We need a stop at the bottom of a 45 degree slide. It holds a round buffer, 22 mm in diameter, that a carriage lands on.

Take the beam's low end as datum, with its centreline and its front face. The beam is 18 mm thick. Its end has two M8 threads, on mid-thickness, 12 and 38 below the centreline. Its front face has a third, 22 up from the end and 25 below the centreline. The buffer's axis runs along the slope, 49 in front of the face and 20 below the centreline. The carriage stops level with the beam's end, and the buffer is 20 long with an M5 screw through its base.

An air cylinder runs alongside, from 60 below the centreline, so keep clear of it. Clear the slide's rail too: it lies on the front face along the centreline, 28 wide, from 3 up from the end. The carriage's block on it reaches 45 to each side and comes down to 39.5 from the end. The worst blow is 1700 N down the slope. Quantity: 300 a year.

The blow pulls the bracket off the beam's end, and it acts far out in front. With the two end screws alone it would pry about the beam's back edge: 1700 × 67/9, or about 13 kN on the pair. So a lug 33 long and 22 thick also lies on the beam's face. Its screw, 22 mm up from the end, needs about 1700 × 58/22 = 4.5 kN to hold the same moment.

The flange on the beam's end is 15 thick. In front it grows into a wedge, which backs the buffer with 26 mm of metal on its axis. The buffer sits 5 mm deep in a 22.2 mm seat, so the seat and not its small screw holds it sideways.

All of it is milled from one block of 6061, worked from three sides. At 300 a year that needs no tooling of its own. It is tumbled and powder-coated.

CAD program (CadQuery, mm):

```python
"""Stop bracket."""

import math
import cadquery as cq

SLOPE = 45
BEAM_THICK = 18
THREAD = {3: (0.5, 2.5, 3.4), 5: (0.8, 4.2, 5.5), 6: (1, 5, 6.6), 8: (1.25, 6.8, 9), 10: (1.5, 8.5, 11)}
RUN_OUT = 3  # pitches drilled past a blind thread
STOP_FLANGE, STOP_TOP, STOP_FLANGE_REACH, STOP_HEIGHT = 15, 14, -50, 47
STOP_INNER, STOP_OUTER, STOP_NOTCH, STOP_LEDGE, STOP_NOTCH_DEPTH = -34, -86, -74, 14, 11
STOP_SCREWS = (-12, -38)
STOP_ROUND = 1.5
LUG_LENGTH, LUG_THICK, LUG_SIDES, LUG_SCREW = 33, 22, (-16, -42), (22, -25)  # screwed to the beam's face, it takes the buffer's moment
STOP_BUFFER_X = -67
STOP_BUFFER_V = -20
STOP_BUFFER_D = 22
STOP_BUFFER_SEAT = 5
STOP_BUFFER_THREAD = 12
SIN, COS = math.sin(math.radians(SLOPE)), math.cos(math.radians(SLOPE))


def level(u, v):
    """y, z of a place given along and across the slope."""
    return u * COS - v * SIN, u * SIN + v * COS


def sloped(y, z):
    """u, v of a place given level and upright."""
    return y * COS + z * SIN, z * COS - y * SIN


def outline(corners):
    """A sketch through corners (a, b) or (a, b, radius)."""
    points = [c[:2] for c in corners]
    flat = cq.Sketch().polygon(points + points[:1])
    for a, b, radius in (c for c in corners if len(c) > 2):
        flat = flat.reset().vertices(cq.selectors.NearestToPointSelector((a, b, 0))).fillet(radius)
    return flat.reset()


def slab(corners, start, end):
    """An outline across the beam, extruded from x = start to x = end."""
    return cq.Workplane("YZ", origin=(start, 0, 0)).placeSketch(outline(corners)).extrude(end - start)


def drill_depth(d, thread):
    return math.ceil(thread + RUN_OUT * THREAD[d][0])


def clearance(d):
    return THREAD[d][2]


STOP_CORNER = level(-STOP_FLANGE, STOP_TOP)
STOP_BOTTOM = STOP_TOP - STOP_HEIGHT / COS


def make_stop_bracket():
    """A flange on the beam's end, a lug on its face, and a wedge that carries the buffer.

    x = 0 is the beam's back, and its front face is at x = -18. The solid's y runs up the slope from the beam's end, its z across it from the centreline.
    The variables y and z below are level and upright instead, as level() gives them.
    """
    y, z = STOP_CORNER
    ledge = z - STOP_HEIGHT + STOP_LEDGE
    flange = [(0, STOP_TOP, 2), (-STOP_FLANGE, STOP_TOP, 2), (-STOP_FLANGE, STOP_BOTTOM, 2), (0, STOP_BOTTOM, 2)]
    lug = [(0, LUG_SIDES[0]), (LUG_LENGTH, LUG_SIDES[0], 4), (LUG_LENGTH, LUG_SIDES[1], 4), (0, LUG_SIDES[1])]
    wedge = [(-STOP_FLANGE, STOP_TOP, 2), (*sloped(y, z - STOP_HEIGHT), 5), (-STOP_FLANGE, STOP_BOTTOM, 2)]
    tail = [(*sloped(y + STOP_HEIGHT, ledge), 2), (*sloped(y + STOP_HEIGHT - STOP_LEDGE, ledge), 10.5)]
    both = [(0, STOP_TOP, 2), *wedge, (0, STOP_BOTTOM, 2)]
    notch = [sloped(y - 5, ledge), (*sloped(y + STOP_NOTCH_DEPTH, ledge), 9), sloped(y + STOP_NOTCH_DEPTH, z + 10), sloped(y - 5, z + 10)]

    bracket = (
        slab(flange, 0, STOP_INNER)
        .union(slab(both, STOP_INNER, STOP_FLANGE_REACH))
        .union(slab(wedge + tail, STOP_FLANGE_REACH, STOP_OUTER))
        .cut(slab(notch, STOP_OUTER, STOP_NOTCH))
        .faces("<X").edges().fillet(STOP_ROUND)
        .union(slab(lug, -BEAM_THICK, -BEAM_THICK - LUG_THICK))
    )

    lug_hole = cq.Workplane("YZ", origin=(-BEAM_THICK, *LUG_SCREW)).circle(clearance(8) / 2).extrude(-LUG_THICK)
    flange_holes = (
        cq.Workplane("XZ")
        .pushPoints([(-BEAM_THICK / 2, v) for v in STOP_SCREWS])
        .circle(clearance(8) / 2)
        .extrude(STOP_FLANGE)
    )

    seat = STOP_FLANGE + STOP_BUFFER_SEAT
    buffer = cq.Workplane("XZ", origin=(STOP_BUFFER_X, 0, STOP_BUFFER_V)).circle((STOP_BUFFER_D + 0.2) / 2).extrude(seat)
    screw = cq.Workplane("XZ", origin=(STOP_BUFFER_X, -seat, STOP_BUFFER_V))
    thread = screw.circle(5 / 2).extrude(STOP_BUFFER_THREAD)
    drill = cq.Workplane(screw.plane).circle(THREAD[5][1] / 2).extrude(drill_depth(5, STOP_BUFFER_THREAD))

    return bracket.cut(lug_hole).cut(flange_holes).cut(buffer).cut(thread).cut(drill)


result = make_stop_bracket()
```
